Design the block that guides a robot's sliding front bumper. It hangs under the chassis plate; heights are below that plate.

- Two 16 mm rods, 96 mm apart and 56 mm down, slide fore and aft by 40 mm. Each runs in two flanged ball bushes: 28 mm outside, 37 mm long with a 6 mm flange, 37 mm square, and four M4 screws on a 38 mm circle.
- Springs push back with up to 86 N in all, and a touch can come 330 mm off the middle.
- At full travel a 50 mm wide tongue on the bumper's plate, 75 to 80 mm down, must hit the block's front. The push can then reach 480 N.
- Two sensors sit on the rear face, 14 mm either side of the middle, each with M3 screws 39 and 48 mm down.
- The plate has four 6.6 mm holes, 112 × 76 mm apart.
- The floor is 100 mm down. 20 a year.

Four bushes in four separate blocks would have to be lined up by hand. Here each rod's two bushes sit in the ends of one 28 mm bore that goes right through a single block. Both bores are cut in one set-up, so the rods run parallel.

The block is 100 mm long, which puts the bushes' middles 75 mm apart. A touch at the bumper's end then loads each with about 190 N (86 × 330 / 75 / 2). It is 136 mm wide, leaving 6 mm outside each bore, and 80 mm high, so that its front face reaches down to the tongue.

It is sawn and milled from aluminium bar. A pocket in the top, 88 × 80 mm and 34 mm deep, takes out about 0.6 kg and leaves 8 mm above the bores. Four M6 threads in the rim take the chassis screws. The bores have small lead-ins for the bushes.

The part in build123d (millimetres):

```python
"""Bumper guide. One block: the two bushes of each rod sit in the ends of the same bore."""

import math
from build123d import *

CUT = Mode.SUBTRACT
UP = (0, 0, 1)
DOWN = (0, 0, -1)
LEFT = (1, 0, 0)
BACK = (0, 1, 0)
FRONT = (0, -1, 0)
STAND = (Align.CENTER, Align.CENTER, Align.MIN)
SIDES = (1, -1)


def mirrored(points):
    return [(side * x, *rest) for side in SIDES for x, *rest in points]


def grid(dx, dy, x=0, y=0):
    return [(x + i * dx / 2, y + j * dy / 2) for i in SIDES for j in SIDES]


def ring(d, count, start=0, x=0, y=0):
    turns = [math.radians(start + 360 * k / count) for k in range(count)]
    return [(x + d / 2 * math.cos(a), y + d / 2 * math.sin(a)) for a in turns]


def level(points, z):
    return [(x, y, z) for x, y in points]


PITCH = {2.5: 0.45, 3: 0.5, 4: 0.7, 5: 0.8, 6: 1, 8: 1.25, 10: 1.5, 12: 1.75}
LEAD_IN = 0.6
BUMPER_Z = 20
PLATE_Z = 100
PROXIMITY_SCREWS = [(-9, 0), (0, 0)]
SENSE_AT = 8
SLIDE_X = 48
SLIDE_Z = 44
SLIDE_Y = (0, 100)
SLIDE_W = 136
SLIDE_MID, SLIDE_POCKET, SLIDE_POCKET_H = sum(SLIDE_Y) / 2, (88, 80, 12), 34
BALL_BUSH = (28, 37)
BUSH_SCREWS = ring(38, 4, 45)
SLIDE_SCREWS, SLIDE_THREAD, TRIP_THREAD = grid(112, 76, 0, SLIDE_MID), 12, 9
TRIP_X = 14
TRIP_Z = SLIDE_Z + SENSE_AT


def at(point, way=UP, x=None):
    """A place whose z points along way."""
    return Plane(origin=point, x_dir=x or (BACK if abs(way[0]) > 0.99 else LEFT), z_dir=way).location


def block(xs, ys, zs, mode=Mode.ADD):
    with Locations(tuple(sum(span) / 2 for span in (xs, ys, zs))):
        Box(*(abs(span[1] - span[0]) for span in (xs, ys, zs)), mode=mode)


def boss(points, way, d, length, mode=Mode.ADD):
    with Locations(*[at(point, way) for point in points]):
        Cylinder(d / 2, length, align=STAND, mode=mode)


def bore(points, way, d, depth):
    boss(points, way, d, depth, CUT)


def drilled(points, way, d, depth):
    """A blind hole that ends in the drill's point."""
    bore(points, way, d, depth)
    with Locations(*[at(point, way) * Pos(0, 0, depth) for point in points]):
        Cone(d / 2, 0, 0.3 * d, align=STAND, mode=CUT)


def tapped(points, way, d, depth):
    """A blind thread, drilled three pitches deeper."""
    drilled(points, way, round(d - PITCH[d] + 0.01, 1), depth + 3 * PITCH[d])
    bore(points, way, d, depth)


def sunk(points, way, d, hole):
    with Locations(*[at(point, way) for point in points]):
        Cone(d / 2, hole / 2, (d - hole) / 2, align=STAND, mode=CUT)


GUIDE_BORES = mirrored([(SLIDE_X, SLIDE_Z - PLATE_Z)])
FLANGE_HOLES = [(x + dx, z + dz) for x, z in GUIDE_BORES for dx, dz in BUSH_SCREWS]
TRIP_HOLES = mirrored([(TRIP_X, TRIP_Z - PLATE_Z - along) for along, _ in PROXIMITY_SCREWS])

front, back = SLIDE_Y
with BuildPart() as guide:
    block((-SLIDE_W / 2, SLIDE_W / 2), SLIDE_Y, (BUMPER_Z - PLATE_Z, 0))
    with BuildSketch():
        with Locations((0, SLIDE_MID)):
            RectangleRounded(*SLIDE_POCKET)
    extrude(amount=-SLIDE_POCKET_H, mode=CUT)
    bore([(x, front, z) for x, z in GUIDE_BORES], BACK, BALL_BUSH[0], back - front)  # H7
    for y, way in ((front, BACK), (back, FRONT)):
        sunk([(x, y, z) for x, z in GUIDE_BORES], way, BALL_BUSH[0] + 2 * LEAD_IN, BALL_BUSH[0])
        tapped([(x, y, z) for x, z in FLANGE_HOLES], way, 4, SLIDE_THREAD)
    tapped([(x, back, z) for x, z in TRIP_HOLES], FRONT, 3, TRIP_THREAD)
    tapped(level(SLIDE_SCREWS, 0), DOWN, 6, SLIDE_THREAD)

result = guide.part
```
